At the end of a robot's wrist we need the face that tools bolt to: ISO 9409-1-50-4-M6, 63 mm outside, 31.5 recess, four M6 and a 6 mm dowel on a 50 circle.

Datum is the wrist's end face; the tool face lies 40 mm beyond it. The wrist is 78 mm across and has a socket, 62 across and 10 deep, with eight radial M3 at half depth, one of them 5 degrees off pitch. An O-ring of 1.5 mm cord sits in its corner.

The part also houses a round circuit board, 48 across, on two M2.5 screws 36 apart, wired back through the wrist. Users need a 9 mm push button, an M8 connector and a 3 mm wide light strip all round its outside. Tools weigh up to 5 kg, and the wrist twists with up to 28 N m. Drips and dust are normal. Build rate: 60 a year.

Apart from its holes the part is a body of revolution, so it is turned from 6061-T6 bar, then drilled and tapped.

From the wrist side a 50 mm room for the circuit board goes in through a spigot of 61.9 mm, to 22 mm beyond the datum and so 31.5 mm from the spigot's end. The spigot's 6 mm wall takes the eight M3 threads, and its chamfered end crushes the O-ring into the socket's corner. The threads break into the room past that O-ring, so their screws go in with thread lock, which seals them.

From the tool side the standard's recess is 6 mm deep. Between recess and room a solid 12 mm web remains, which closes the electronics off from the tool. The M6 threads run 12 mm deep, two diameters, and their drilled tips stop about 1.5 mm short of the room.

The body keeps the wrist's 78 mm and steps down to 63 for the last 11 mm. A groove 3 mm wide and 2 deep takes the light strip flush with the skin. Button and connector enter radially, 13 mm from the datum, and break into the room so that their leads reach the board directly. The connector gets a 12 mm spot face to seal on. The button is potted into its bore, and the light strip is glued in over its 2 mm lead hole, so that no drips enter there.

The part in FreeCAD (millimetres):

```python
"""Tool flange. z = 0 is the wrist's end face and +z points into the wrist, so the tool face lies at z = -40."""

import FreeCAD as App
import Part
from FreeCAD import Vector

PITCH = {2: 0.4, 2.5: 0.45, 3: 0.5, 4: 0.7, 5: 0.8, 6: 1.0, 8: 1.25}
EASY = 0.1
FLANGE_REACH = 100
ISO_D, ISO_CIRCLE, ISO_RECESS, ISO_DEPTH, ISO_BOSS = 63, 50, 31.5, 6, 11  # ISO 9409-1-50-4-M6
LIGHT_Z, LIGHT_W, BUTTON_Z, BUTTON_AT, SOCKET_AT, TOOL_ROOM = -2, 3, -13, -50, -117, 22
SPOT_FACE = (12, 0.6)


class SMALL:
    d, out = 78, 60
    socket, neck, depth, radial = 62, 50, 10, (3, 10, 8)


CORD = 1.5
ODD_SCREW = 5


def turned(*corners):
    """Revolves a half section, given as (diameter, z), about Z; a third number chamfers that corner."""
    points = [Vector(c[0] / 2, 0, c[1]) for c in corners]
    profile = []
    for i, (point, corner) in enumerate(zip(points, corners)):
        if len(corner) == 3:
            for neighbour in (points[i - 1], points[(i + 1) % len(points)]):
                profile.append(point + (neighbour - point).normalize() * corner[2])
        else:
            profile.append(point)
    face = Part.Face(Part.makePolygon(profile + profile[:1]))
    return Part.makeSolid(face.revolve(Vector(0, 0, 0), Vector(0, 0, 1), 360))


def drill(part, places, d, depth, point=False):
    """Holes into -z of each place."""
    tool = turned((0, 0.5), (d, 0.5), (d, -depth), (0, -depth - 0.3 * d * point))
    return part.cut([tool.transformed(at.toMatrix()) for at in places])


def tap(part, places, m, depth):
    """Blind tapped holes: the drill goes three pitches further than the thread."""
    part = drill(part, places, m - PITCH[m], depth + 3 * PITCH[m], point=True)
    return drill(part, places, m, depth)


def turn(axis, angle):
    return App.Placement(Vector(0, 0, 0), App.Rotation(axis, angle))


def circle(d, count, z, start=0, under=False):
    at = App.Placement(Vector(d / 2, 0, z), App.Rotation(Vector(1, 0, 0), 180 * under))
    return [turn(Vector(0, 0, 1), start + 360 * k / count) * at for k in range(count)]


def around(d, count, z, start=0):
    return [at * turn(Vector(0, 1, 0), 90) for at in circle(d, count, z, start)]


def radial_screws(j, d):
    count = j.radial[2]
    return [turn(Vector(0, 0, 1), ODD_SCREW * (k == 0)) * at for k, at in enumerate(around(d, count, j.depth / 2, 180 / count))]


def spigot_holes(part, j):
    return drill(part, radial_screws(j, j.socket), j.radial[0], (j.socket - j.neck) / 2 + 1)


TOOL_FACE = SMALL.out - FLANGE_REACH
TOOL_BUTTON, TOOL_SOCKET = (around(SMALL.d, 1, BUTTON_Z, angle)[0] for angle in (BUTTON_AT, SOCKET_AT))
TOOL_BOLTS, TOOL_DOWEL = circle(ISO_CIRCLE, 4, TOOL_FACE, 45, under=True), circle(ISO_CIRCLE, 1, TOOL_FACE, 180, under=True)
LIGHT_LEAD = around(SMALL.d - 4, 1, LIGHT_Z - LIGHT_W / 2, 45)[0]
TOOL_BOARD_SCREWS = circle(36, 2, -TOOL_ROOM, 90)

j, top = SMALL, SMALL.depth - 0.5
p = turned(
    (j.neck, top), (j.socket - EASY, top, CORD), (j.socket - EASY, 0), (j.d, 0, 0.3), (j.d, LIGHT_Z), (j.d - 4, LIGHT_Z), (j.d - 4, LIGHT_Z - LIGHT_W), (j.d, LIGHT_Z - LIGHT_W),
    (j.d, TOOL_FACE + ISO_BOSS, 1), (ISO_D, TOOL_FACE + ISO_BOSS), (ISO_D, TOOL_FACE, 0.5), (ISO_RECESS, TOOL_FACE, 0.5), (ISO_RECESS, TOOL_FACE + ISO_DEPTH),
    (0, TOOL_FACE + ISO_DEPTH), (0, -TOOL_ROOM), (j.neck, -TOOL_ROOM))
p = tap(p, TOOL_BOLTS, 6, 12)
p = drill(p, TOOL_DOWEL, 6, 6, point=True)
p = tap(p, TOOL_BOARD_SCREWS, 2.5, 4)
p = drill(p, [TOOL_BUTTON], 9, 16)
p = drill(p, [TOOL_SOCKET], *SPOT_FACE)
p = drill(p, [TOOL_SOCKET], 8, 16)
p = drill(p, [LIGHT_LEAD], 2, 13)
p = spigot_holes(p, j)

result = p
Part.show(result)
```
